- Holds two antennas and the battery leads at the tail of a quadcopter. 2,000 a year.
- Datum: x from the craft's centre, height from the deck.
- It attaches to two plain 5 mm posts at (−98, ±10), 35 mm tall between deck and top plate, and goes on before the top plate.
- Video antenna: a whip 135 mm long on a 6.35 mm threaded socket. It must lean back, clear of the pack.
- Control antenna: a crossbar 148 mm wide with a hub 4 mm across and 26 mm long, and a stem 3.4 mm across that points forward.
- Two battery leads, 4.4 mm each, rise through a metal notch 12.6 mm wide that starts at x = −90. They must never touch it.
- An optional satellite receiver, up to 20 × 12 × 5 mm, needs a place open to the sky and a way through for its plug.
- Rear propeller tips pass 36.5 mm from the centre line; the blades stay above height 30.

One piece has to grip, clip, line and carry at several angles. A mould for that would need slides, so it is printed in TPU powder, which supports the sloping plate as it builds.

Two sleeves with a 4.9 mm bore and a 1.5 mm slit spring onto the 5 mm posts. They are 34.6 mm long, so the top plate rests on the posts and not on soft TPU.

A 2.5 mm plate between two trussed side walls leans the whip back by 34 degrees. Behind the socket's hole lies a tray, 21 × 13 mm inside, with a slot for the plug and a lip that reaches 1 mm over the receiver's rear edge. A receiver 12 mm long has 1 mm to slide, which would free it from the lip, so double-sided foam tape, 0.4 mm thick, holds it to the floor behind the slot. The lip's underside is 5.5 mm above the floor, which leaves 0.1 mm over a 5 mm receiver on its tape. The soft lip is bent back while the receiver is pressed down.

The control antenna's hub snaps in from below through a 3.4 mm throat. A fork round its stem stops it from sliding sideways, and a tie round the stem and a tongue stops it from turning.

The eye is 9 mm wide for 8.8 mm of leads, with 1.3 mm walls between them and the metal. A 4 mm round bar gives them a smooth bend towards the pack.

The model, in CadQuery:

```python
"""Tail mount. In the craft's frame: z = 0 is the ground, and the deck's top, from which the brief takes heights, is at FLOOR_Z = 14.65."""

import math
import cadquery as cq

ARM_T = 7.5
CLAMP_T = 3
DECK_T = 2.5
STANDOFF_D = 5
STANDOFF_L = 35
BUTTON_HEAD_H = 1.65
CLAMP_Z = BUTTON_HEAD_H  # the craft stands on the heads of the arm screws
ARM_Z = CLAMP_Z + CLAMP_T
DECK_Z = ARM_Z + ARM_T
FLOOR_Z = DECK_Z + DECK_T
TOP_Z = FLOOR_Z + STANDOFF_L
SIDES = (-1, 1)
TAIL_POST_AT = (-98, 10)
LEAD_IN = 0.3
MOUNT_AT, MOUNT_LEAN = (-113, 0, FLOOR_Z + 24.5), 34
MOUNT_W, MOUNT_WALL, MOUNT_PLATE_T, SLEEVE_D, PRINT_PLAY = 24, 2.5, 2.5, 8, 0.5
SLEEVE_GRIP, SLEEVE_SLIT, SLEEVE_SHORT = 0.1, 1.5, 0.4  # slit sleeves spring onto the standoffs, and end under the top plate
PLATE_FROM, PLATE_TO, TRAY_FROM, TRAY_H, TRAY_WALL = -22.5, 10, -6.5, 5.5, 1.5  # the tray takes a 5 mm receiver on 0.4 mm foam tape
TRAY_LUG_W, TRAY_LUG_H = 5, 1.5
TRAY_SLOT_AT, TRAY_SLOT = -10.5, (3.5, 9)  # for the satellite receiver's plug
TRUSS_FROM, TRUSS_TO, TRUSS_Z = -131, -100, FLOOR_Z + 1
TRUSS_WINDOWS = [[(-121, 8.5, 0.8), (-103.5, 10.5, 0.8), (-103.5, 3, 0.8), (-115, 3, 0.8)], [(-120, 11.5, 0.6), (-103.5, 23, 0.8), (-103.5, 13, 0.8)]]  # z from its foot
DIPOLE_AT = (-126.5, 0, FLOOR_Z + 4.5)
DIPOLE_HUB_D = 4
CLIP_THROAT = 3.4
STEM_D, STEM_L, CLIP_GRIP = 3.4, 8, 0.2
NEST_WALL = 1.6
FORK_L = 4.2
SMA_D = 6.35
BATTERY_LEAD_D = 4.4
TIE_HEAD = 4
TIE_LIP = 1
GUIDE_AT, GUIDE_RISE, GUIDE_WALL, GUIDE_BORE, GUIDE_SPAN, LEAD_TIE_AT = (-99.5, 0, TOP_Z), 30, 1.3, 9, (-7, 1), -11.5
GUIDE_BAR_AT, GUIDE_BAR_D = (-93.2, 1.5), 4  # the leads bend round it to the pack; z from the top plate's underside
GUIDE_CHEEK = [(-102.4, -2.9, 1), (-95.2, -7, 1), (-91.1, -1, 2), (-91.1, 3.6, 1.5), (-102.4, 3.6, 1.5)]


def rounded(corners, y, thickness):
    """An upright plate through corners (x, z, radius), from y towards -y."""
    plate = cq.Workplane("XZ", origin=(0, y, 0)).polyline([(x, z) for x, z, r in corners]).close().extrude(thickness)
    for x, z, r in corners:
        plate = plate.edges(cq.selectors.NearestToPointSelector((x, y - thickness / 2, z))).fillet(r)
    return plate


def pair(at):
    return [(at[0], side * at[1]) for side in SIDES]


MOUNT_PLANE = cq.Location(MOUNT_AT, (0, 1, 0), -MOUNT_LEAN)
GUIDE = cq.Location(GUIDE_AT, (0, 1, 0), GUIDE_RISE - 90)  # z runs along the battery leads, x up from them

slope, guide = cq.Plane(MOUNT_PLANE), cq.Plane(GUIDE)
edge = [slope.toWorldCoords((s, 0, 0)) for s in (PLATE_TO, PLATE_FROM)]
under = slope.toWorldCoords((PLATE_FROM, 0, -MOUNT_PLATE_T))
truss = [(TRUSS_FROM, TRUSS_Z), (TRUSS_TO, TRUSS_Z), (TRUSS_TO, edge[0].z), (edge[0].x, edge[0].z), (edge[1].x, edge[1].z), (under.x, under.z)]
hub, nest, sleeve_l = (DIPOLE_AT[0], DIPOLE_AT[2]), DIPOLE_HUB_D / 2 + NEST_WALL, STANDOFF_L - SLEEVE_SHORT
bore_r, lead_r, guide_w = (STANDOFF_D - SLEEVE_GRIP) / 2, BATTERY_LEAD_D / 2, GUIDE_BORE + 2 * GUIDE_WALL

wall = cq.Workplane("XZ", origin=(0, MOUNT_W / 2, 0)).polyline(truss).close().extrude(MOUNT_WALL)
for window in TRUSS_WINDOWS:
    wall = wall.cut(rounded([(x, TRUSS_Z + z, r) for x, z, r in window], MOUNT_W / 2, MOUNT_WALL))
# clip for the control antenna, open downward
throat = (
    cq.Workplane("XZ")
    .moveTo(hub[0], hub[1] - DIPOLE_HUB_D / 2)
    .rect(CLIP_THROAT, DIPOLE_HUB_D)
    .extrude(MOUNT_W, both=True)
)
mouth_r, mouth_h = (DIPOLE_HUB_D + 1) / 2, 1.5
mouth_top_r = mouth_r - mouth_h / math.tan(math.radians(60))
mouth = (
    cq.Workplane("XZ", origin=(hub[0], 0, TRUSS_Z))
    .polyline([(-mouth_r, 0), (mouth_r, 0), (mouth_top_r, mouth_h), (-mouth_top_r, mouth_h)])
    .close()
    .extrude(MOUNT_W, both=True)
)
wall = wall.cut(throat).cut(mouth)
mount = wall.union(wall.mirror("XZ"))

# Sloping plate and tray
tray_l = TRAY_FROM - PLATE_FROM
slot = (
    cq.Workplane("XY", origin=(TRAY_SLOT_AT, 0, 0))
    .rect(*TRAY_SLOT)
    .extrude(-MOUNT_PLATE_T)
    .edges("|Z")
    .fillet(1)
)
plate = (
    cq.Workplane("XY", origin=(PLATE_FROM, 0, -MOUNT_PLATE_T))
    .box(PLATE_TO - PLATE_FROM, MOUNT_W, MOUNT_PLATE_T, centered=(False, True, False))
    .cut(cq.Workplane("XY").circle((SMA_D + PRINT_PLAY) / 2).extrude(-MOUNT_PLATE_T))
    .cut(slot)
)
pocket = (
    cq.Workplane("XY", origin=((PLATE_FROM + TRAY_FROM) / 2, 0, 0))
    .rect(tray_l - 2 * TRAY_WALL, MOUNT_W - 2 * TRAY_WALL)
    .extrude(TRAY_H)
    .edges("|Z")
    .fillet(1)
)
tray = (
    cq.Workplane("XY", origin=(PLATE_FROM, 0, 0))
    .box(tray_l, MOUNT_W, TRAY_H, centered=(False, True, False))
    .cut(pocket)
)
lug = cq.Workplane("XY", origin=(PLATE_FROM, 0, TRAY_H)).box(
    TRAY_WALL + TIE_LIP, TRAY_LUG_W, TRAY_LUG_H, centered=(False, True, False)
)
tray = plate.union(tray).union(lug)
mount = mount.union(cq.Workplane(obj=tray.val().moved(MOUNT_PLANE)))

# Nest of the control antenna: the fork stops it sideways, the tongue takes its tie
mount = mount.union(
    cq.Workplane("XY", origin=DIPOLE_AT).box(2 * nest, MOUNT_W - 2 * MOUNT_WALL, nest, centered=(True, True, False))
)
fork = cq.Workplane("XY", origin=(hub[0] + DIPOLE_HUB_D / 2, 0, hub[1] - STEM_D / 2)).box(
    FORK_L - DIPOLE_HUB_D / 2, STEM_D + 2 * NEST_WALL, nest + STEM_D / 2, centered=(False, True, False)
)
stem_tongue = cq.Workplane("XY", origin=(hub[0] + DIPOLE_HUB_D / 2, 0, hub[1] + STEM_D / 4)).box(
    STEM_L + TIE_LIP / 2 - DIPOLE_HUB_D / 2, STEM_D, nest - STEM_D / 4, centered=(False, True, False)
)
stem_lip = cq.Workplane("XY", origin=(hub[0] + STEM_L, 0, hub[1] + nest)).box(
    TIE_LIP, STEM_D, TIE_LIP, centered=(True, True, False)
)
mount = mount.union(fork).union(stem_tongue).union(stem_lip)
stem = (
    cq.Workplane("YZ", origin=DIPOLE_AT)
    .circle((STEM_D - CLIP_GRIP) / 2)
    .extrude(STEM_L + TIE_LIP)
    .moveTo(0, -STEM_D / 2)
    .rect(STEM_D - CLIP_GRIP, STEM_D)
    .extrude(STEM_L + TIE_LIP)
)
mount = mount.cut(stem)
mount = mount.cut(
    cq.Workplane("XZ").moveTo(*hub).circle((DIPOLE_HUB_D - CLIP_GRIP) / 2).extrude(MOUNT_W / 2, both=True)
)

# Eye for the battery leads: two cheeks, a round bar in front, and a saddle that runs on as a tongue for their tie
cheek = rounded([(x, TOP_Z + z, r) for x, z, r in GUIDE_CHEEK], guide_w / 2, GUIDE_WALL)
bar = (
    cq.Workplane("XZ", origin=(GUIDE_BAR_AT[0], 0, TOP_Z + GUIDE_BAR_AT[1]))
    .circle(GUIDE_BAR_D / 2)
    .extrude(GUIDE_BORE / 2, both=True)
)
mount = mount.union(cheek).union(cheek.mirror("XZ")).union(bar)
tongue = LEAD_TIE_AT - TIE_HEAD / 2 - TIE_LIP
for (start, end), width, thickness in (
    (GUIDE_SPAN, GUIDE_BORE + GUIDE_WALL, GUIDE_WALL),
    ((tongue, GUIDE_SPAN[0]), 2 * BATTERY_LEAD_D, GUIDE_WALL),
    ((tongue, tongue + TIE_LIP), 2 * BATTERY_LEAD_D, GUIDE_WALL + TIE_LIP),
):
    mount = mount.union(
        cq.Workplane(guide)
        .workplane(offset=start)
        .moveTo(-lead_r - thickness / 2, 0)
        .rect(thickness, width)
        .extrude(end - start)
    )

# Sleeves, each with a web to the eye
for x, y in pair((TAIL_POST_AT[0], guide_w / 2)):
    mount = mount.union(
        cq.Workplane("XY", origin=(x, y, FLOOR_Z + sleeve_l - SLEEVE_D / 2)).box(
            SLEEVE_D / 2, 2 * GUIDE_WALL - LEAD_IN, SLEEVE_D / 2, centered=(True, True, False)
        )
    )
for x, y in pair(TAIL_POST_AT):
    foot = (x, y, FLOOR_Z)
    sleeve = cq.Workplane("XY", origin=foot).circle(SLEEVE_D / 2).extrude(sleeve_l)
    bore = (
        cq.Workplane("XZ", origin=foot)
        .polyline([(0, 0), (bore_r + 2 * LEAD_IN, 0), (bore_r, 2 * LEAD_IN), (bore_r, sleeve_l), (0, sleeve_l)])
        .close()
        .revolve(360, (0, 0, 0), (0, 1, 0))
    )
    slit = cq.Workplane("XY", origin=foot).box(SLEEVE_D, SLEEVE_SLIT, sleeve_l, centered=(False, True, False))
    mount = mount.union(sleeve).cut(bore).cut(slit)

result = mount
```
